- Upper half of a hand-operated coupling that hangs a 9 kg camera gimbal under a multirotor.
- Datum: the plug's axis at the lower face, z up.
- Takes a round plug from below, 25.96 mm in diameter and 20 tall, whose 48 mm flange meets the lower face.
- A 3 mm key pin stands 4 mm out of that flange at y = −17.5.
- Must grip the plug without play. Bought for this: a clamping lever M5 × 32, and an M6 index plunger whose 4 mm pin enters the plug at z = 7 from +x.
- Above: a 4 mm plate with four 3.4 mm holes on a 32 mm square, and a cable through the middle, in a rubber grommet whose 16 mm lip stands 1 mm below the plate.
- Loads: 240 N pull in flight; 86 N m tipping in the worst landing.
- Number needed: 60 a year.

Sliding fits need clearance, so the socket must close on the plug after it enters. I mill it from one 7075 block and bore it 26 mm. The body is 42 mm square and 25 high; the collar reaches 3.5 mm further on the lever's side.

An upright slit and a level one, both 1.5 mm wide, free half of the lower collar. It stays joined on the key's side and flexes there. The lever passes through the fixed half at y = 18 and threads into the free one. At 2 N m it pulls about 2 kN, and friction on both sides then holds 2 × 0.15 × 2,000 = 600 N against the 240 N pull.

The plunger's thread lies in the fixed half, so the plug stays caught while the lever is open. A 3.1 mm hole takes the key.

Four M3 threads, 7 mm deep, hold the plate. In the worst landing the far pair sees about 1.1 kN a screw. A 17 mm hole through the roof passes the cable and clears the grommet's lip.

CAD program (OpenSCAD, mm):

```openscad
// Release socket. Takes the gimbal's plug from below. Two slits free half of its collar, which a lever draws shut; a sprung catch holds the plug while the lever is open.

$fn = 96;
eps = 0.01;

LEAD_HOLE = 14;
// four M3 on a 32 mm square
RELEASE_W = 42;
RELEASE_H = 25;
RELEASE_SQUARE = 32;
TOAD_D = 26;
TOAD_H = 20;
TOAD_FLANGE = 8;
// the socket's slit collar and its lever
COLLAR_H = 13.5;
COLLAR_Y = 24.5;
COLLAR_SLIT = 1.5;
LEVER_Y = 18;
LEVER_Z = 7;
LEVER_L = 32;
KEY_Y = -17.5;
KEY_L = 12;
PITCH = [[3, 0.5], [5, 0.8], [6, 1]];
CLEAR = [[5, 5.5]];

half = RELEASE_W / 2;

// Directions of the holes, which otherwise run up along z
LEFT = [0, -90, 0];
DOWN = [180, 0, 0];

// A hole of the half section steps [radius, depth]
module hole(steps)
    rotate_extrude()
        polygon(concat([[0, -eps], [steps[0][0], -eps]], steps));

module drill(d, depth, blind = false)
    hole([[d / 2, 0], [d / 2, depth], [0, depth + (blind ? 0.3 * d : 0)]]);

module tap(size, depth, blind = true) {
    core = size - lookup(size, PITCH);
    deep = depth + 2 * lookup(size, PITCH);
    end = blind
        ? [[core / 2, depth], [core / 2, deep], [0, deep + 0.3 * core]]
        : [[0, depth]];
    hole(concat([[size / 2, 0], [size / 2, depth]], end));
}

module bore(d, depth, lead = 0.5)
    hole([[d / 2 + lead, 0], [d / 2, lead], [d / 2, depth], [0, depth]]);

module recess(spot, size)
    translate(spot) cube(size, center = true);

module body(r = 8)
    linear_extrude(RELEASE_H)
        hull()
            for (x = [-1, 1], y = [-1, 1])
                translate([x * (half - r), y * (half - r)]) circle(r);

module collar(r = 1.5)
    linear_extrude(COLLAR_H)
        hull() {
            translate([-half, 0]) square([RELEASE_W, 1]);
            for (x = [-1, 1])
                translate([x * (half - r), COLLAR_Y - r]) circle(r);
        }

difference() {
    union() {
        body();
        collar();
    }
    translate([half, LEVER_Y, LEVER_Z]) rotate(LEFT) drill(lookup(5, CLEAR), half);
    translate([0, LEVER_Y, LEVER_Z]) rotate(LEFT) tap(5, LEVER_L - half + 2);
    bore(TOAD_D, TOAD_H + 1, lead = 1);
    translate([half, 0, LEVER_Z]) rotate(LEFT) tap(6, half - TOAD_D / 2 + 1, blind = false);
    translate([0, KEY_Y, 0]) drill(3.1, KEY_L - TOAD_FLANGE + 1, blind = true);
    translate([0, 0, RELEASE_H]) rotate(DOWN) drill(LEAD_HOLE + 3, RELEASE_H - TOAD_H);
    for (x = [-1, 1], y = [-1, 1])
        translate([x * RELEASE_SQUARE / 2, y * RELEASE_SQUARE / 2, RELEASE_H])
            rotate(DOWN) tap(3, 7);
    recess([0, TOAD_D / 2 - 1 + half, 0], [COLLAR_SLIT, RELEASE_W, 2 * RELEASE_W]);
    recess([-half, 0, COLLAR_H + COLLAR_SLIT / 2], [RELEASE_W, 2 * RELEASE_W, COLLAR_SLIT]);
}
```
